Behind the pipe hull of an underwater vehicle lies a flooded sensor bay, which needs a removable roof. One is made a year. Datum: the hull's aft end face; angles are from the top, to both sides.

- Rests on the hull, 109.55 mm radius, up to a clamp band 75 mm ahead of the datum, and on a tail fairing of the same radius from 285 mm aft.
- Threads beneath: M5 in the hull's end cap, 9 mm ahead at 45 degrees; M4 in the fairing, 297 mm aft at 30 degrees.
- The end cap's own screws, with 9.5 mm heads, stand at 30 degrees, 9 mm ahead. They must stay in place when the roof comes off.
- A foam block will fill the crown from 35 to 265 mm aft; air must escape at both its ends.
- Cable plugs at the bay's sides reach up to 35 mm above the hull's axis, and should stay within reach from the side.
- Only water drag and handling load it.

This is a single curve with a few holes, so I rout and drill it flat from 3 mm ABS and bend it hot over a former. ABS is nearly as light as water and takes knocks, but it is not for the laser, which melts its edges and drives off hydrogen cyanide.

The arch spans 130 degrees, so its edges end about 46 mm above the axis and leave the cables and the water free below. It is 380 mm long: it laps 73 mm over the hull, stopping 2 mm short of the band, and 22 mm over the fairing.

It has its own four screws, through 5.5 and 4.5 mm holes. Two 11 mm holes clear the end cap's screw heads, so the cap stays fully held while the roof is off. Four 7 mm vents sit 4 degrees from the crown, 10 mm beyond each end of the foam, where air would collect.

The part in CadQuery (millimetres):

```python
"""Stern cover.

Z runs aft from the cover's fore edge, 73 mm ahead of the hull's aft end face, and Y is up.
The y values in the constants run aft from the hull's middle, 350 mm ahead of that face.
"""

import math
import cadquery as cq

SIDES = (1, -1)
CLEARANCE = {3: 3.4, 4: 4.5, 5: 5.5, 6: 6.6, 8: 8.5}


def radial(angle, r):
    """A point on a circle about Z, at an angle from +Y."""
    return r * math.sin(math.radians(angle)), r * math.cos(math.radians(angle))


HULL_OD = 219.1
HULL_L = 700
HULL_R, HULL_END = HULL_OD / 2, HULL_L / 2
STERN_SCREW_ANGLES = range(30, 360, 60)
CAP_SCREW_IN = 9
COVER_CAP_ANGLES = (45, 315)  # the arched cover has two screws of its own in the stern cap, so that the cap keeps its six while the cover is off
TAIL_Y = 635
COVER_FROM, COVER_TO, COVER_T, COVER_ARC, COVER_SCREW_ANGLE = 277, 657, 3, 65, 30
COVER_SCREW_Y = (HULL_END - CAP_SCREW_IN, TAIL_Y + 12)
COVER_FOAM_FROM = 385
COVER_FOAM_TO = 615
COVER_VENT_D, COVER_VENT_ANGLE, COVER_VENT_Y = 7, 4, (COVER_FOAM_FROM - 10, COVER_FOAM_TO + 10)  # let the air out of the crown at both ends of the foam
COVER_HEAD_D = 11  # room for the heads of the stern cap's two upper screws
COVER_HOLES = [(COVER_SCREW_Y[0], COVER_CAP_ANGLES[0], CLEARANCE[5]), (COVER_SCREW_Y[0], STERN_SCREW_ANGLES[0], COVER_HEAD_D), (COVER_SCREW_Y[1], COVER_SCREW_ANGLE, CLEARANCE[4]),
               *[(y, COVER_VENT_ANGLE, COVER_VENT_D) for y in COVER_VENT_Y]]  # y, angle to each side of the crown, diameter

length = COVER_TO - COVER_FROM
outer_r = HULL_R + COVER_T
cover = (
    cq.Workplane("XY")
    .moveTo(*radial(-COVER_ARC, HULL_R))
    .threePointArc((0, HULL_R), radial(COVER_ARC, HULL_R))
    .lineTo(*radial(COVER_ARC, outer_r))
    .threePointArc((0, outer_r), radial(-COVER_ARC, outer_r))
    .close()
    .extrude(length)
)

# each hole is cut from the hull's axis outward
for s in SIDES:
    for y, angle, d in COVER_HOLES:
        plane = cq.Plane(origin=(0, 0, y - COVER_FROM), xDir=(0, 0, 1), normal=(*radial(s * angle, 1), 0))
        cover = cover.cut(cq.Workplane(plane).circle(d / 2).extrude(outer_r + 1))

result = cover
```
